Inside each sliding glass door of a balance sits a knob that clamps the outer handle to the door. The user unscrews it without tools to take the door out. It is also the door's end stop.

The glass is 3 mm thick with a 6 mm hole; take its inner face as zero. The knob turns with an M3 × 10 hexagon-head screw, head 5.5 across flats and 2 high. The handle's thread begins 4.8 mm beyond zero, toward the outside, and is 4 mm long. Loosening takes about 60 N mm.

At full travel the side doors' knobs meet posts that stand 0.6 to 8.4 mm inside the glass, the top door's a bar. The shove is 20 N. With a side door shut, the knob's axis is 128 mm from its post, and the door must open 120 mm.

Cleaned with 70% ethanol; three per balance, 12,000 a year.

One small piece has to be a thumb screw, a buffer and a guard for the glass. I mould it in PBT-GF30 over the screw's head, so the hexagon takes the torque and only plastic touches the glass.

It is 10 mm across. Loosening takes 60 / 10 = 6 N from each of two fingers, and a side door opens 128 − 5 = 123 mm. It stands 7 mm off the glass, enough to hold and to meet the post. A 20 N shove, even at its far end, tips it with 20 × 7 / 5 = 28 N at the rim. The clamping force is about 60 / (0.2 × 3) = 100 N.

A spigot 5.7 mm across fills the glass's hole and keeps the steel screw off its edge. It ends 0.3 mm short of the outer face, so the knob clamps the glass and not the handle.

The screw reaches 8.5 mm past the inner face and engages 3.7 mm of thread. A recess in the free end leaves 1.5 mm over its head, to avoid a sink mark.

CAD program (CadQuery, mm):

```python
"""Knob. Its spigot keeps the screw off the glass."""

import math

import cadquery as cq

GLASS = 3
GLASS_HOLE = 6
KNOB_D, KNOB_L, KNOB_FLOOR, KNOB_STUD = 10, 7, 5, 1.5  # it is moulded over a screw and comes off by hand


def make_bolt(d, length):
    """ISO 4017."""
    flats, head = {3: (5.5, 2), 6: (10, 4)}[d]
    screw = cq.Workplane("XY").circle(d / 2).extrude(-length)
    return screw.union(cq.Workplane("XY").polygon(6, flats / math.cos(math.pi / 6)).extrude(head))


r, spigot = KNOB_D / 2, GLASS_HOLE / 2 - 0.15
knob = (
    cq.Workplane("XZ")
    .polyline([(0, 0.3 - GLASS), (spigot - 0.05, 0.3 - GLASS), (spigot, 0), (r, 0), (r - 0.1, KNOB_L), (3.1, KNOB_L), (3, KNOB_FLOOR), (0, KNOB_FLOOR)])
    .close()
    .revolve(360, (0, 0, 0), (0, 1, 0))
    .faces(">Z")
    .edges(cq.selectors.RadiusNthSelector(-1))
    .fillet(1)
    .cut(make_bolt(3, 10).translate((0, 0, KNOB_STUD)))
)

result = knob
```
